- Supports the free end of a horizontal ball screw. The other end takes all thrust; this end must let the screw grow in length.
- Bearing: 6203, 40 mm outside and 12 mm wide, held on the screw by a circlip.
- Datum: the screw's axis, at the bearing's inner face. A flat steel ledge lies 40 mm below it. Across the screw the ledge reaches from -44 to +11 mm.
- Two M6 threads stand in the ledge at -12 and +4 mm, 25 mm beyond the datum face.
- On the plus side a motor travels past, 26 mm from the axis.
- Load: about 20 N of screw weight, plus slight whip at up to 600 rpm.
- Ten a year; inside a beam, away from scale.

The load is tiny, so room and alignment shape this block. It is an L milled from C45 bar: an upright 16 mm thick with the bearing's bore, and a foot 10 mm thick. One piece fixes the 40 mm axis height without a joint.

The upright is 50 mm wide. That leaves 5 mm of wall beside the 40 mm bore and 1 mm to the passing motor, so it cannot grow on that side. The bore runs straight through with no shoulder. The 12 mm bearing can therefore slide in the 16 mm of length as the screw warms.

The foot reaches 18 mm beyond the upright, which gives the two M6 heads room for a key. Both holes lie off centre, at -12 and +4 mm, because the ledge ends 11 mm past the axis. The block is blackened against rust.

The model, in build123d:

```python
"""Traverse end block."""

import math
from collections import namedtuple
from functools import cache
from build123d import *

UP = (0, 0, 1)
DOWN = (0, 0, -1)
AHEAD = (1, 0, 0)
FAR = (0, 1, 0)
CLEARANCE = {3: 3.4, 4: 4.5, 5: 5.5, 6: 6.6, 8: 9, 10: 11, 12: 13.5, 16: 17.5}
COUNTERBORE = {3: 6, 4: 8, 5: 10, 6: 11, 8: 15, 10: 18, 12: 20}
DRILL_POINT = 0.3  # height of a 118 degree point over its diameter
Bore = namedtuple("Bore", "kind at along d depth blind pitch head sunk", defaults=(False, 0, 0, 0))


def drilled(d, depth, spots, along=DOWN):
    return [Bore("drill", spot, along, d, depth) for spot in spots]


def clear(size, depth, spots, along=DOWN, sunk=0):
    """Clearance holes for a screw of that size; sunk: the depth of their counterbore."""
    return [Bore("drill", spot, along, CLEARANCE[size], depth, head=COUNTERBORE[size] if sunk else 0, sunk=sunk) for spot in spots]


def pilot(hole):
    """Diameter and full depth of the drill that makes this hole."""
    d = {"drill": hole.d, "ream": round(hole.d - 0.3, 1), "tap": math.ceil(round(10 * (hole.d - hole.pitch), 3)) / 10}[hole.kind]
    return d, hole.depth + hole.blind * (1.6 * hole.pitch or 0.5)


def at(x, y, z, up=UP, side=None):
    """A place whose own z points along up, and its own x along side."""
    return Plane((x, y, z), side or (FAR if abs(up[0]) > 0.5 else AHEAD), up).location


def drill(holes):
    """Cuts the listed holes into the part that is being built."""
    tools = []
    for hole in holes:
        r, (small, deep) = hole.d / 2, pilot(hole)
        mouth = [(hole.head / 2, 0), (hole.head / 2, hole.sunk), (r, hole.sunk)] if hole.sunk else [(hole.head / 2, 0), (r, hole.head / 2 - r)] if hole.head else [(r, 0)]
        end = [(small / 2, hole.depth), (small / 2, deep), (0, deep + DRILL_POINT * small)] if hole.blind else [(0, hole.depth)]
        section = Face(Wire.make_polygon([(x, 0, z) for x, z in [(0, 0), *mouth, (r, hole.depth), *end]]))
        tools.append(Solid.revolve(section, 360, Axis.Z).moved(at(*hole.at, hole.along)))
    add(tools, mode=Mode.SUBTRACT)


Bearing = namedtuple("Bearing", "bore d width")
BEARING_6203 = Bearing(17, 40, 12)
BAR_H = 40
LEDGE_Z = 1110
LEDGE_TOP = LEDGE_Z + BAR_H
TRAVERSE_Z = 1190
END_BLOCK_SCREWS = [(4, 25), (-12, 25)]
BLOCK_DROP = TRAVERSE_Z - LEDGE_TOP
END_BLOCK_HALF, END_BLOCK_T, END_FOOT_L, END_FOOT_T = 25, 16, 18, 10
END_BLOCK_HOLES = clear(6, END_FOOT_T, [(x, y, END_FOOT_T - BLOCK_DROP) for x, y in END_BLOCK_SCREWS])


@cache
def make_traverse_end_block():
    with BuildPart() as block:
        with Locations((0, 0, -BLOCK_DROP)):
            Box(2 * END_BLOCK_HALF, END_BLOCK_T, BLOCK_DROP + END_BLOCK_HALF, align=(Align.CENTER, Align.MIN, Align.MIN))
            Box(2 * END_BLOCK_HALF, END_BLOCK_T + END_FOOT_L, END_FOOT_T, align=(Align.CENTER, Align.MIN, Align.MIN))
        drill(drilled(BEARING_6203.d, END_BLOCK_T, [(0, 0, 0)], FAR) + END_BLOCK_HOLES)
    return block.part


result = make_traverse_end_block()
```
